A servo motor's holding brake squeezes a thin disc between two steel faces. Each side of the disc needs a friction lining.

- The disc is 91 mm across, with a 32 mm square hole.
- With the brake shut, each steel face stands 1.0 mm from the disc's face.
- Springs press with 1,026 N.
- Each lining must hold at least 8 N m, from as low a friction as possible.
- The brake mostly holds a standing shaft, with an occasional emergency stop.
- The steel faces cover everything from 54 to 91 mm diameter.
- 6,000 linings a year.

With force and outer size given, torque depends on friction and mean radius, so the lining should sit as far out as it can. I use a narrow ring, 78 to 91 mm across. Its mean radius is 42.3 mm, and 8 N m then needs a friction of only 8/(1,026 × 0.0423) = 0.184. A lining that used the steel faces' whole width, from 54 mm, would have a mean radius near 36 mm and need about 0.22.

The ring's area is 1,726 mm², so the pressure is 0.6 MPa.

The material is a friction compound bound with bakelite resin. It is pressed hot in a shut mould, bonded to the disc, and its friction face is machined to a thickness of 1 mm, because that thickness is part of the brake's air gap.

CAD program (OpenSCAD, mm):

```openscad
// Brake lining. stock is left on the friction face, which is machined to thickness.

$fn = 192;

DISC_D = 91;
LINING_ID = 78;
LINING_T = 1;

stock = 0;

module ring(inside, outside, z0, z1) {
    translate([0, 0, z0])
        linear_extrude(z1 - z0)
            difference() {
                circle(d = outside);
                circle(d = inside);
            }
}

module lining() {
    ring(LINING_ID, DISC_D, 0, LINING_T + stock);
}

lining();
```
